Each front motor of a quadcopter sits on an arm bolted under a body plate. We need 10,000 a year, half for each side, for outdoor use.

The datum is the motor axis, x outward along the arm, y toward the tail. The right side is mirrored.

- Motor: four M3 screws 16 to 19 mm apart across the shaft, or M2 at 12 to 16 mm; shaft end up to 6 mm across.
- Tilt wedge, M2: (−13.5, 14.5), (9.5, 14.5), (−13.5, −10), (8, −10).
- Body bolts, M3: (−75.5, 8) and (−75.5, −7), with a third screw at (−91, 8).
- Set 15.5 mm further out, the arm takes the same bolts at (−91, 8) and (−91, −7), with the third screw at (−97, 15.5).
- A leg at (−30, 0), held by an M3 screw, brings 100 N on landing.
- 6 N thrust may raise the motor 0.5 mm at most, in either position.
- Low mass.

Stiffness in the outer position governs: 6 N acts 91 mm from the bolts. The arm is routed from 4 mm carbon fibre laminate of 45 GPa (stock name phenolic laminate), with a 22.5 mm waist. I = 22.5 × 4³ / 12 = 120 mm⁴, so the motor rises 6 × 91³ / (3 × 45,000 × 120) = 0.28 mm with a rigid root.

On landing, 100 × 61 = 6,100 N mm on the section between the bolt holes (43 mm³) gives 142 MPa, against 500 MPa.

- **Two sides, one piece:** the arm is flat and alike on both faces, so it is turned over for the right.
- **Pad:** it widens to 32 mm for the wedge screws. Slots cover both motor patterns around a 7 mm shaft hole.
- **Heel:** a rounded lobe carries the hole at (−97, 15.5).

The tightest outer edge is 1.65 mm, beside the bolt hole at y = 8. The thinnest web is 0.8 mm, between neighbouring M3 and M2 motor slots.

The part in build123d (millimetres):

```python
"""Front arm."""

from build123d import *

ARM_THICK = 4
M3_CLEAR, M2_CLEAR = 3.2, 2.2
M3_CLOSE = 3.1
BLEND_R = 3
FRONT_BLADE = (22.5, 16, 17.5)
PAD_LEADING, TIP_CROWN = -14.5, 0.5
ARM_ROOT = -95.5
FRONT_FLARES = (-29, -17), (-30, -15)  # where the leading and the trailing edge leave the waist and meet the pad
FLARE_R = 12
SHAFT_HOLE = 7
MOTOR_SLOTS = [(16, 19, M3_CLEAR, 29), (12, 16, M2_CLEAR, 55)]  # 22xx (M3) and 18xx (M2) motors: screw spans, width, angle
FRONT_WEDGE_HOLES = [(-13.5, 14.5), (9.5, 14.5), (-13.5, -10), (8, -10)]  # for the optional motor tilt wedge
LEG_AT = -30
OUTER_ROW, ROOT_LINE = -75.5, 8
FRONT_LINES = (ROOT_LINE, -7)
REAR_LINES = (ROOT_LINE, -5.5)  # closer than the front pair, so that front and rear arms don't fit each other's bolts
ROW_PITCH = 15.5  # moved out by this, the arm takes the two body bolts in its inner row
INNER_ROW = OUTER_ROW - ROW_PITCH
HEEL_HOLE, HEEL_START, HEEL_R = (-97, 15.5), (INNER_ROW, 2), 4.5  # the heel runs under the body plate and takes the third screw when the arm is set further out
HEEL_BLEND_R = 4
FRONT, REAR = -1, 1
BOLT_LINES = {FRONT: FRONT_LINES, REAR: REAR_LINES}
blade = FRONT_BLADE
flares = FRONT_FLARES
wedge_holes = FRONT_WEDGE_HOLES
leg_holes = [(LEG_AT, 0)]
end = FRONT

(waist, tip, back), (leading, trailing) = blade, flares
half = waist / 2
heel_start, heel = (Vector(along, -end * inward) for along, inward in (HEEL_START, HEEL_HOLE))
with BuildPart() as strip:
    with BuildSketch() as outline:
        with BuildLine():
            Polyline((tip, back), (trailing[1], back), (trailing[0], half), (ARM_ROOT, half),
                     (ARM_ROOT, -half), (leading[0], -half), (leading[1], PAD_LEADING), (tip, PAD_LEADING))
            ThreePointArc((tip, PAD_LEADING), (tip + TIP_CROWN, (PAD_LEADING + back) / 2), (tip, back))
        make_face()
        fillet(outline.vertices().filter_by_position(Axis.X, OUTER_ROW, 0), FLARE_R)
        fillet(outline.vertices().group_by(Axis.X)[-1], BLEND_R)
        fillet(outline.vertices().group_by(Axis.X)[0], HEEL_R)
        SlotCenterPoint((heel_start + heel) / 2, heel, 2 * HEEL_R)
        fillet([outline.vertices().sort_by_distance(corner)[0] for corner in ((ARM_ROOT, heel_start.Y), (INNER_ROW, -end * half))], HEEL_BLEND_R)
    extrude(amount=ARM_THICK)
    with BuildSketch():
        for least, greatest, width, angle in MOTOR_SLOTS:
            with PolarLocations((least + greatest) / 4, 4, angle):
                SlotCenterToCenter((greatest - least) / 2, width)
    extrude(amount=ARM_THICK, mode=Mode.SUBTRACT)
    Hole(SHAFT_HOLE / 2)
    with Locations(*wedge_holes):
        Hole(M2_CLEAR / 2)
    with Locations(*leg_holes):
        Hole(M3_CLOSE / 2)
    with Locations(heel, *[(row, -end * line) for row in (OUTER_ROW, INNER_ROW) for line in BOLT_LINES[end]]):
        Hole(M3_CLEAR / 2)

result = strip.part
```
